This is the moving part of a valve that keeps 6.9 bar in a parked robot tool and opens when a nozzle pushes it down 8 mm. From the block's top face, a 12 mm bore goes 3.5 mm down to a flat seat, where a 0.3 mm chamfer opens it to 12.6 mm, then widens to 16.5 mm. A guide with a 6 mm blind bore, 14.5 mm deep, starts 15 mm below the face and also stops the stroke. A nitrile ring, 14.5 mm outside, 9.5 mm inside and 2 mm thick, is moulded onto the part and should be squeezed 0.25 mm on the seat by the spring alone. A spring of 13.5 mm outside diameter, 22 mm long when shut and standing 14 mm below the guide's top, pushes up with 25 to 50 N. Shut, the top must be flush. Air may be damp. 800 a year.

Everything here is round about one axis, so it is turned from bar. Stainless 303 cuts well and stands damp air.

The nose is 11.92 mm, 0.04 mm clear all round, so little dirt gets in. It is 2.9 mm long, which puts the top flush at 6.9 bar. Only the rubber stops the part upwards, and the spring alone presses it 0.25 mm into the seat; a nose of 3.25 mm would then be flush. But 6.9 bar under the 12.6 mm opening adds 86 N to the spring's 25 N. That presses the rubber in by roughly 0.6 mm, so in a parked tool the longer nose would stand about 0.35 mm proud. The price is that without air the top lies 0.35 mm low. The 0.6 mm is an estimate, so the nose's length must be checked on a first piece at 6.9 bar. Below it a neck of 9.5 mm, 2 mm long, keys the ring under the nose, so it can't peel off upwards.

The head is 14.5 mm wide and backs the whole ring. It leaves a 1 mm gap for air in the 16.5 mm bore. At 1.75 mm thick its underside, where the spring bears, lies 7 mm below the block's face without air and meets the guide after exactly 8 mm. At 6.9 bar it lies about 0.35 mm higher, so a push of 8 mm from flush ends that much short of the guide.

The stem is 5.75 mm, loose enough for a guide that isn't perfectly centred. At 13 mm long it stays 5 mm engaged when shut without air, about 4.65 mm at 6.9 bar. A push of 8 mm from flush leaves it about 1.85 mm short of the bottom, and 1.5 mm remain if the head meets the guide. A 0.3 mm chamfer helps the nose back into its bore.

The part in build123d (millimetres):

```python
"""Poppet."""

from build123d import *

LEAD = 0.3  # chamfer of the nose's top edge
EDGE = 0.5  # chamfer of the stem's end
PLATE_H = 45
VALVE_BORE_D = 12
VALVE_SEAT_Z = 41.5
CAP_GUIDE_D = 6
POPPET_D = VALVE_BORE_D - 0.08
POPPET_HEAD_D, POPPET_HEAD_T, POPPET_STEM_L = 14.5, 1.75, 13
FACE_SEAL_BORE_D = 9.5
FACE_SEAL_T = 2
FACE_SEAL_SQUEEZE = 0.25  # by the spring alone
POPPET_TOP_Z = -0.35  # from the block's face, without air; 6.9 bar presses the rubber in so much farther, and the top comes flush
POPPET_NOSE_L = PLATE_H - VALVE_SEAT_Z - FACE_SEAL_SQUEEZE + POPPET_TOP_Z
POPPET_SEAL_Z = POPPET_TOP_Z - POPPET_NOSE_L - FACE_SEAL_T
POPPET_UNDER_Z = POPPET_SEAL_Z - POPPET_HEAD_T
POPPET_STEM_D = CAP_GUIDE_D - 0.25  # free enough for a guide that isn't perfectly centred


def turned(*profile):
    """A solid of revolution about z from (radius, z) points."""
    with BuildPart() as solid:
        with BuildSketch(Plane.XZ):
            Polygon(*profile, align=None)
        revolve(axis=Axis.Z)
    return solid.part


nose, root, head, stem = POPPET_D / 2, FACE_SEAL_BORE_D / 2, POPPET_HEAD_D / 2, POPPET_STEM_D / 2
top, end = POPPET_TOP_Z, POPPET_UNDER_Z - POPPET_STEM_L
with BuildPart() as poppet:
    add(turned((0, top), (nose - LEAD, top), (nose, top - LEAD), (nose, top - POPPET_NOSE_L), (root, top - POPPET_NOSE_L), (root, POPPET_SEAL_Z), (head, POPPET_SEAL_Z),
               (head, POPPET_UNDER_Z), (stem, POPPET_UNDER_Z), (stem, end + EDGE), (stem - EDGE, end), (0, end)))

result = poppet.part
```
